The robot's sensor cap is screwed to the tower's top plate from below, at five points. At each point the cap needs something inside for the screw to hold in. That is 1,000 pieces a year.

Take the tower's axis and the upper face of the top plate as datum. The plate is 3 mm aluminium with a 4.5 mm hole at radius 140 for each point. The cap's wall is 2 mm 5052 aluminium with an inner radius of 152. Your part rests on the plate and is joined to the wall for good. Inward of radius 105 the lamp ends and a circuit board take the space.

Once the cap is on, nobody can reach inside it. In the worst case one point takes the whole of a 100 N knock on the cap, sideways.

Since no nut can be held, the thread must be in the piece itself. A flat lug of 6 mm plate gives an M4 thread of more than eight pitches, ample for 100 N in aluminium. It is laser cut and tapped, with no folds.

The outer end is cut to the wall's inner radius of 152 mm, so it meets the wall without a gap and can be welded along its full 26 mm width. 5052 is the wall's own alloy. The hole at radius 140 lies 12 mm from that weld.

The lug ends at radius 130, 10 mm inward of the screw and well clear of the lamps. Its two inner corners are rounded to 5 mm. The thread is masked when the welded cap is powder coated.

The part in FreeCAD (millimetres):

```python
"""Cap lug."""

import FreeCAD as App
import Part
from FreeCAD import Vector

CAP_R = 154
CAP_T = 2
CAP_LUG_W, CAP_LUG_T, CAP_LUG_R, CAP_SCREW_R = 26, 6, 130, 140


def holes(shape, points, d):
    """Round holes through the lug."""
    for x, y in points:
        shape = shape.cut(Part.makeCylinder(d / 2, CAP_LUG_T + 2, Vector(x, y, -1)))
    return shape


lug = Part.makeBox(CAP_LUG_W, CAP_R, CAP_LUG_T, Vector(-CAP_LUG_W / 2, -CAP_LUG_R - CAP_R, 0))
corners = [
    e for e in lug.Edges
    if abs(e.CenterOfMass.y + CAP_LUG_R) < 0.01 and abs(e.CenterOfMass.z - CAP_LUG_T / 2) < 0.01
]
lug = lug.makeFillet(5, corners)
lug = lug.common(Part.makeCylinder(CAP_R - CAP_T, CAP_LUG_T))
lug = holes(lug, [(0, -CAP_SCREW_R)], 4)

result = lug
Part.show(result)
```
